Every running wheel of an overhead crane turns on a short fixed axle that sticks out from a welded frame.

- Datum: the middle of the wheel's bearing, 30 mm bore and 34 mm wide. The wheel is 44 mm wide; its back has a 49 mm opening around the axle.
- On one frame the axle passes through 50.4 mm holes in two plates, which lie 43 to 51 mm and 138 to 153 mm behind the datum.
- On another it lies in a 50.4 mm slot in the edge of a 20 mm plate, open from 58 to 147 mm behind the datum.
- Wheel load up to 20 kN on the first frame and 10 kN on the second.
- The axle stays in the frame for good; wheel and bearing must come off from the front.
- 48 a year.

One axle can serve both frames, since both take a 50 mm shank that ends about 147 mm behind the bearing's middle. It is turned from S355 bar, which welds well to the frames.

The shank is 122 mm long. In front of it a 38 mm collar, 8 mm long, passes through the opening in the wheel's back and supports the bearing's inner ring. It also keeps the shank's face 3 mm clear of the wheel.

The journal is 29.97 mm, so the ring slides on by hand. It ends 0.2 mm short of the ring's face, so a washer on the M10 thread in its end clamps the ring and not the axle.

At the journal's root the bending is 20 kN × 17 mm = 340 N m, or 129 MPa, little over a third of yield.

The model, in FreeCAD:

```python
"""Stub axle. The origin is the middle of the bearing."""

import math
import FreeCAD as App
import Part
from FreeCAD import Vector

BEARING_BORE = 30
BEARING_W = 34
BEARING_PLAY = 0.03
AXLE_D, AXLE_SHANK, AXLE_NECK, AXLE_COLLAR = 50, 122, 8, 38
PITCH = {3: 0.5, 4: 0.7, 5: 0.8, 6: 1, 8: 1.25, 10: 1.5, 12: 1.75, 14: 1.5, 16: 2, 18: 1, 20: 2.5, 24: 2, 30: 1.5}
Z = Vector(0, 0, 1)


def boss(d, z0, z1):
    return Part.makeCylinder(d / 2, z1 - z0, Vector(0, 0, z0))


def blind(d, start, way, depth):
    """A drilled hole that ends in the drill's point."""
    hole = Part.makeCylinder(d / 2, depth, start, way)
    point = Part.makeCone(d / 2, 0, d / 2 / math.tan(math.radians(59)), start + way * depth, way)
    return hole.fuse(point)


def core_size(d):
    return round(d - PITCH[d] + 0.001, 1)


def tapped(d, start, way, depth):
    """A blind thread, with three pitches of core hole under it."""
    core = blind(core_size(d), start, way, depth + 3 * PITCH[d])
    return core.fuse(Part.makeCylinder(d / 2, depth, start, way))


def lead_in(part, size, *rims):
    """Chamfers the round edges (diameter, z)."""
    circles = [e for e in part.Edges if isinstance(e.Curve, Part.Circle)]
    edges = [e for e in circles
             if any(abs(e.Curve.Radius - d / 2) < 1e-3 and (e.Curve.Center - Vector(0, 0, z)).Length < 1e-3 for d, z in rims)]
    return part.makeChamfer(size, edges)


neck, tip = -BEARING_W / 2 - AXLE_NECK, BEARING_W / 2 - 0.2
axle = boss(AXLE_D, neck - AXLE_SHANK, neck).multiFuse([
    boss(AXLE_COLLAR, neck, -BEARING_W / 2),
    boss(BEARING_BORE - BEARING_PLAY, neck, tip),
]).removeSplitter()
axle = lead_in(axle, 1, (AXLE_D, neck - AXLE_SHANK), (AXLE_D, neck), (BEARING_BORE - BEARING_PLAY, tip))
axle = axle.cut(tapped(10, Vector(0, 0, tip), -Z, 22))

result = axle.removeSplitter()
Part.show(result)
```
